This is the loose half of the clamp that holds a welding torch. The datum is the torch's axis. The fixed half lies behind it: 42 mm wide, 20 mm high along the torch, with its face 0.5 mm behind the axis and two M6 threads, 14 mm deep, at ±15.5 mm.

Between clamp and torch lies a slit mica sleeve, 20 mm outside, that insulates the torch and cracks if it is squeezed unevenly. The halves must not meet before the sleeve is tight.

If the wire sticks in the tip, the feeder pushes the torch along its axis with 250 N, and it must not slip. The arc burns about 70 mm below. The operator loosens the clamp often, with a spanner and from the front. Sixty a year.

To hold 250 N on two faces at a friction of 0.2, the cap must press with 250 / (2 x 0.2) = 625 N, which two M6 screws reach easily.

So close to the arc I want plain steel, milled from plate. The cap matches the fixed half at 42 x 20 mm, so that the sleeve is pressed over its full height. Its half bore has the sleeve's own 10 mm radius. The face stops 0.5 mm short of the axis, which leaves a 1 mm gap for tightening.

It is 17.5 mm thick, with 8 mm over the bore. Bending over the 31 mm between the screws is then 625 x 31 / 4 = 4.8 N m, or 23 MPa on 20 x 8 mm. But that is at the least force that holds. At 10 N m, usual for M6, the two screws pull with 2 x 10 / (0.2 x 0.006) = 16,700 N, and the same sum gives about 600 MPa, which bends plain steel. A spanner soon gets there, so the cap as drawn is too thin. It must have 15 mm over the bore, 24.5 mm in all, which brings the 600 MPa down to about 170, and it then takes M6 x 35 screws, which reach 9.5 mm into the threads. As drawn: The 6.6 mm screw holes go straight through, so hex heads sit on the front, and M6 x 30 screws reach 11.5 mm into the threads.

The part in CadQuery (millimetres):

```python
"""Clamp cap."""

import cadquery as cq

clearance = {3: 3.4, 4: 4.5, 5: 5.5, 6: 6.6, 8: 9}
clamp_l = 20
clamp_w = 42
clamp_gap = 1
clamp_cap = 18
clamp_screw_v = 15.5
sleeve_d = 20

sleeve = cq.Workplane("XY").circle(sleeve_d / 2).extrude(clamp_l, both=True)
screws = (
    cq.Workplane("YZ")
    .pushPoints([(-clamp_screw_v, 0), (clamp_screw_v, 0)])
    .circle(clearance[6] / 2)
    .extrude(2 * clamp_cap, both=True)
)

result = (
    cq.Workplane("XY", origin=(-clamp_cap, 0, 0))
    .box(clamp_cap - clamp_gap / 2, clamp_w, clamp_l, centered=(False, True, True))
    .edges("|Z")
    .fillet(1.5)
    .cut(sleeve)
    .cut(screws)
)
```
